Keeps weld spatter out of the nose of a clamp, and swings aside when the arm opens. Positions are from the hinge axis: "back" is toward the body, "down" toward the arm's tip.

- Hinge: a 7 mm tube between two ears, 41 mm apart inside.
- Nose face: 6 mm back. Its opening is 38.2 mm wide and ends 68 mm down. The guard rests on this face when shut.
- The arm, 27 mm wide, pushes the guard open from inside, up to 62 degrees. It must stop by itself at about 100 degrees, against a wall 11 mm back and above the hinge.
- It carries a 5 mm pin 78 mm down and 1.4 mm back, for a rubbing strip that also needs a 3 mm rivet 13 mm down.
- It carries a 4 mm pin 5.6 mm up and 3.5 mm forward, for the closing spring.
- 1,500 a year.

The arm has to pass inside while both sides stay covered, so the guard is a channel. I laser cut it from 1.5 mm DC01 and fold it twice. The pin holes are drilled and reamed through both flanges together, so that they line up and hold their press fit.

It is 40 mm wide, which leaves 0.5 mm at each ear and lets the flanges land on the nose beside the 38.2 mm opening. It is 11.5 mm deep and reaches 84 mm down, 16 mm past the opening's end. The web begins 6.5 mm below the hinge.

Above the hinge each flange carries a round tail of 4.8 mm radius. Its centre is 7.1 mm from the hinge, placed so that the tail meets the wall at 100 degrees. The same tail holds the spring's pin. Holes for the two pins are 0.03 mm under size, so the pins press in and need no clips.

CAD program (CadQuery, mm):

```python
"""Guard."""

from math import acos, atan2, cos, degrees, hypot, radians, sin, sqrt
import cadquery as cq

PRESS = 0.03
NOSE_X = -215.5
EAR_X = -221.5
GUARD_T, GUARD_BEND_R, GUARD_W, GUARD_H, GUARD_L = 1.5, 1, 40, 11.5, 84
GUARD_EDGE = NOSE_X - EAR_X
GUARD_BACK = GUARD_EDGE - GUARD_H
GUARD_FOLD = GUARD_BACK + GUARD_T + GUARD_BEND_R
TUBE_HOLE = 7.1
SHOE_PIN_AT = (1.4, -78)
SHOE_PIN_D = 5
RIVET_Y = -13
RIVET_D = 3
WEB_END, TAIL_AT, TAIL_R = -6.5, (-4.5, 5.5), 4.8
TAIL_PIN_AT, TAIL_PIN_D = (-3.5, 5.6), 4  # close to the hinge, for a short stroke of the spring; its dead centre lies 23 degrees beyond the guard's stop
TAIL_REACH, TAIL_ANGLE = hypot(*TAIL_AT), degrees(atan2(*TAIL_AT[::-1]))


def turned_by(point, angle, about=(0, 0)):
    """A point of a frame that stands at `about` and is turned by `angle`."""
    c, s = cos(radians(angle)), sin(radians(angle))
    return about[0] + point[0] * c - point[1] * s, about[1] + point[0] * s + point[1] * c


GUARD_HOLES = [((0, 0), TUBE_HOLE), (SHOE_PIN_AT, SHOE_PIN_D - PRESS), (TAIL_PIN_AT, TAIL_PIN_D - PRESS)]
GUARD_CORNER_R = 2.5


def guard_flange():
    """One flange beyond its bend, seen along the hinge. Its tail reaches forward past the web's outer face, and stops the lifted guard on the body."""
    lean = degrees(acos((GUARD_EDGE - TAIL_R) / TAIL_REACH))
    on_hinge, on_tail = ([turned_by((r, 0), TAIL_ANGLE + s * lean, centre) for s in (1, -1)] for r, centre in ((GUARD_EDGE, (0, 0)), (TAIL_R, TAIL_AT)))
    notch = (GUARD_FOLD, -sqrt(GUARD_EDGE**2 - GUARD_FOLD**2))
    notch_angle = degrees(atan2(notch[1], notch[0])) + 360
    return (
        cq.Workplane("XY")
        .moveTo(*notch)
        .lineTo(GUARD_FOLD, -GUARD_L)
        .lineTo(GUARD_EDGE, -GUARD_L)
        .lineTo(GUARD_EDGE, 0)
        .threePointArc(turned_by((GUARD_EDGE, 0), (TAIL_ANGLE - lean) / 2), on_hinge[1])
        .lineTo(*on_tail[1])
        .threePointArc(turned_by((TAIL_R, 0), TAIL_ANGLE, TAIL_AT), on_tail[0])
        .lineTo(*on_hinge[0])
        .threePointArc(turned_by((GUARD_EDGE, 0), (TAIL_ANGLE + lean + notch_angle) / 2), notch)
        .close()
        .extrude(GUARD_T)
        .edges("|Z")
        .edges(">(1,-1,0)")
        .fillet(GUARD_CORNER_R)
    )


# the web with its two bends
outer_r = GUARD_BEND_R + GUARD_T
bend_z = GUARD_W / 2 - outer_r
guard = (
    cq.Workplane("XZ", origin=(0, WEB_END, 0))
    .moveTo(GUARD_FOLD, GUARD_W / 2)
    .threePointArc(turned_by((outer_r, 0), 135, (GUARD_FOLD, bend_z)), (GUARD_BACK, bend_z))
    .lineTo(GUARD_BACK, -bend_z)
    .threePointArc(turned_by((outer_r, 0), 225, (GUARD_FOLD, -bend_z)), (GUARD_FOLD, -GUARD_W / 2))
    .lineTo(GUARD_FOLD, -GUARD_W / 2 + GUARD_T)
    .threePointArc(turned_by((GUARD_BEND_R, 0), 225, (GUARD_FOLD, -bend_z)), (GUARD_BACK + GUARD_T, -bend_z))
    .lineTo(GUARD_BACK + GUARD_T, bend_z)
    .threePointArc(turned_by((GUARD_BEND_R, 0), 135, (GUARD_FOLD, bend_z)), (GUARD_FOLD, GUARD_W / 2 - GUARD_T))
    .close()
    .extrude(GUARD_L + WEB_END)
)

flange = guard_flange()
for z in (GUARD_W / 2 - GUARD_T, -GUARD_W / 2):
    guard = guard.union(flange.translate((0, 0, z)))

for at, d in GUARD_HOLES:
    guard = guard.cut(cq.Workplane("XY").moveTo(*at).circle(d / 2).extrude(GUARD_W, both=True))
guard = guard.cut(cq.Workplane("YZ").moveTo(RIVET_Y, 0).circle(RIVET_D / 2 + 0.05).extrude(2 * GUARD_BACK))

result = guard
```
